This part carries 30 A from a stranded wire to a socket and is also the frame of the wire's spring clamp. Datum: its front end, x = 0, on the connector's axis, z = 0; mm.

- Socket: eight-sided sleeve, 4.9 across flats, on the axis, ending at x 3.0, to be joined.
- Spring seat: plate 0.6 thick, front face at x 3.4, lower edge at z -0.5, pushing forward with 49 N.
- Coil spring: bore 9.1, from x 4.0 to 14.0.
- Clamp leg: pivot at x 18.8, z 3.75, ears 0.9 x 0.7. Its tongue, 4.7 wide and 6.5 long, swings from 28 to 78 degrees below the axis and must stop there. Between 1.7 and 3.3 from the pivot the leg reaches out across both walls, to two horns 7.2 apart that take the coil's push.
- Trigger: pivot at x 12.4, z 2.2, ears 0.75 x 0.5.
- Wire guide: 4.7 wide, enters from x 22.1 forward to 19.6.

Wire of 4 or 6 mm² enters from the rear and a 3.9 gauge must pass under the cocked leg. Pull 80 N. Housing bore 11.9 at x 3.4, widening to 12.3 at x 22.1. 1,000,000 a year.

Current and clamp force share this piece, so it wants high conductivity with some strength: CuCr1Zr, 0.6 thick, stamped in a progressive die, bent to a U and tinned.

The trough's inside radius is 2.45, which takes the 4.9 socket between its front tabs and the 4.7 tongue with 0.1 each side. Its floor lies at z -3.75, 4.1 mm under the cocked leg's tip. Three slots 0.6 wide leave ribs that bite the strands from below. The section there is still 5.5 mm².

The walls follow their neighbours. A notch takes the spring seat, so the 49 N stays in metal. Behind it they rise to z 3.3, a corner radius of 4.5 that just fits the coil's bore. They then drop to let the leg swing, and a sloping edge stops it at 78 degrees. Holes of 1.2 and 1.0 take the ears. The walls stay open until leg and trigger are in place, and are then closed on them.

CAD program (OpenSCAD, mm):

```openscad
// Contact, drawn with its walls closed on the ears of leg and trigger.
// Its front end, the brief's x = 0, lies at x = 1.2 here; z = 0 is the connector's axis in both.

$fn = 96;

EPS = 0.01;
PLAY = 0.1;
CHAMBER_X = 4.6;
BAND_T = 0.4;
BAND_R = 2.05;
CONTACT_X = 1.2;
CONTACT_END = 23.3;
CONTACT_T = 0.6;
CORNER_R = 0.3;
TROUGH_R = BAND_R + BAND_T;
TROUGH_Z = -1.3;
FRONT_WALL_Z = 1.4;
NOTCH_Z = -0.6;
LOW_WALL_Z = 0.2;
EYE_WEB = 0.8;
SLOTS = 3;
SLOT_X = 17;
SLOT_PITCH = 1.3;
SLOT_W = 0.6;
SLOT_L = 2.4;
PIVOT_X = 20;
PIVOT_Z = 3.75;
PIVOT_D = 1.2;
LEG_T = 0.7;
LEG_L = 6.5;
LEG_ANGLE = 28;
LEG_SWING = 50;
TRIGGER_T = 0.5;
TRIGGER_R = 0.75;
TRIGGER_ANGLE = 58;
EAR_D = 1;
HOOK_AT = 0.75;
SPRING_SEAT_T = 0.6;
SPRING_X = CHAMBER_X + SPRING_SEAT_T;

// From a pivot to a point of a strip that slopes down toward the nose.
function slant(angle, along, under) =
    [under * sin(angle) - along * cos(angle), -along * sin(angle) - under * cos(angle)];

PIVOT = [PIVOT_X, PIVOT_Z];
TRIGGER_PIVOT = PIVOT + slant(LEG_ANGLE, LEG_L, LEG_T / 2 - TRIGGER_R)
    - slant(TRIGGER_ANGLE, HOOK_AT, TRIGGER_R + TRIGGER_T / 2);

// The top of the contact's wall: a notch for the spring seat, the trigger's eye, the leg's stop and the leg's eye.
function wall_edge() =
    let (
        tall = TRIGGER_PIVOT.y + EAR_D / 2 + CONTACT_T,
        step = TRIGGER_PIVOT.x + EAR_D / 2 + EYE_WEB,
        stop = LEG_ANGLE + LEG_SWING,
        front = PIVOT_D / 2 + CONTACT_T,
        top = PIVOT_D / 2 + EYE_WEB,
        foot = PIVOT + slant(stop, PIVOT_Z - LOW_WALL_Z, LEG_T / 2),
        chin = PIVOT + slant(stop, top, LEG_T / 2)
    )
    [
        [CONTACT_X, FRONT_WALL_Z],
        [CHAMBER_X, FRONT_WALL_Z],
        [CHAMBER_X, NOTCH_Z],
        [SPRING_X + PLAY, NOTCH_Z],
        [SPRING_X + PLAY, tall],
        [step, tall],
        [step, foot.y],
        foot,
        chin,
        PIVOT + [-front / 2, -front],
        PIVOT + [-front, -front / 2],
        PIVOT + [-front, top / 2],
        PIVOT + [-front / 2, top],
        [CONTACT_END, PIVOT_Z + top]
    ];

// Seen from the side, down to below the trough.
module side() {
    bottom = TROUGH_Z - TROUGH_R - 2 * CONTACT_T;
    difference() {
        offset(r = CORNER_R) offset(delta = -CORNER_R)
            offset(r = -CORNER_R) offset(delta = CORNER_R)
                polygon(concat([[CONTACT_X, bottom]], wall_edge(), [[CONTACT_END, bottom]]));
        translate(PIVOT) circle(d = PIVOT_D);
        translate(TRIGGER_PIVOT) circle(d = EAR_D);
    }
}

module channel(r, height) {
    circle(r);
    translate([-r, 0]) square([2 * r, height]);
}

// Seen along the contact: the trough and its two walls, higher than their edge.
module section() {
    height = PIVOT_Z + PIVOT_D / 2 + EYE_WEB - TROUGH_Z + 1;
    difference() {
        channel(TROUGH_R + CONTACT_T, height);
        channel(TROUGH_R, height + EPS);
    }
}

module slot() {
    angle = SLOT_L / (2 * TROUGH_R + CONTACT_T) * 180 / PI;
    depth = TROUGH_R + 2 * CONTACT_T;
    rotate([90, 0, 90])
        linear_extrude(SLOT_W, center = true)
            polygon([[0, 0], [-depth * tan(angle), -depth], [depth * tan(angle), -depth]]);
}

difference() {
    intersection() {
        translate([CONTACT_X - 1, 0, TROUGH_Z])
            rotate([90, 0, 90])
                linear_extrude(CONTACT_END - CONTACT_X + 2) section();
        rotate([90, 0, 0])
            linear_extrude(2 * (TROUGH_R + CONTACT_T) + 2, center = true) side();
    }
    // the ribs between these slots bite the strands from below
    for (i = [0 : SLOTS - 1])
        translate([SLOT_X + (i - (SLOTS - 1) / 2) * SLOT_PITCH, 0, TROUGH_Z]) slot();
}
```
